A desktop 3D printer prints on a loose sheet of glass that lies on a heated aluminium plate. This part holds the glass down at the front and rear edges.

- Glass 4 mm and plate 3 mm thick, with their edges flush. Datum: the plate's lower edge.
- Hold down with about 50 N at each place. Users swap the glass with bare fingers.
- The nozzle's centre comes within 7 mm of the edge, 0.1 mm above the glass. It is 5 mm across at 2 mm up, and wider above. Stay below 2 mm over the glass and within 4.5 mm of its edge.
- Under the plate, a heater mat starts 25 mm in from the edge; 20 mm of height is free.
- The bed reaches 100 °C.
- Four per printer, 80 a year.

The nozzle leaves little room above the glass, so the clamping is done from below. The clip is a C milled from 6061 aluminium, which is indifferent to 100 °C, and then anodised.

Its lip is 1.5 mm thick and reaches 3.5 mm over the glass, inside both limits. The mouth is 8 mm high for the 7 mm stack. The lower jaw is 4 mm thick and tapped M3 for a knurled thumb screw, 3 mm in from the edge. The screw therefore pushes up under the lip, and the plate is squeezed rather than bent.

With 50 N at the lip's tip, the root of the 15 mm wide lip sees 50 × 3.5 / 5.6 = 31 MPa, far below yield. The back is 2.5 mm thick. The inside corner at the glass stays sharp so that the square edge seats fully; the outer corners of the back are rounded 1 mm for fingers.

The model, in CadQuery:

```python
"""Glass clip."""

import cadquery as cq

PLATE_T = 3  # aluminium plates
GLASS_T = 4
CLIP_W, CLIP_BACK, CLIP_LIP, CLIP_LIP_T, CLIP_JAW, CLIP_JAW_T, CLIP_GAP, CLIP_R = 15, 2.5, 3.5, 1.5, 10, 4, 1, 1
CLIP_SCREW = 3


def clip_section():
    """About the bed's lower edge: the lip lies on the glass, the jaw carries the thumb screw."""
    top, jaw = PLATE_T + GLASS_T, -CLIP_GAP - CLIP_JAW_T
    return [
        (-CLIP_BACK, jaw),
        (CLIP_JAW, jaw),
        (CLIP_JAW, -CLIP_GAP),
        (0, -CLIP_GAP),
        (0, top),
        (CLIP_LIP, top),
        (CLIP_LIP, top + CLIP_LIP_T),
        (-CLIP_BACK, top + CLIP_LIP_T),
    ]


def make_glass_clip():
    return (
        cq.Workplane("YZ")
        .polyline(clip_section())
        .close()
        .extrude(CLIP_W / 2, both=True)
        .edges("|X and <Y")
        .fillet(CLIP_R)
        .faces("<Z")
        .workplane(origin=(0, CLIP_SCREW, 0))
        .hole(3, CLIP_JAW_T)
    )


result = make_glass_clip()
```
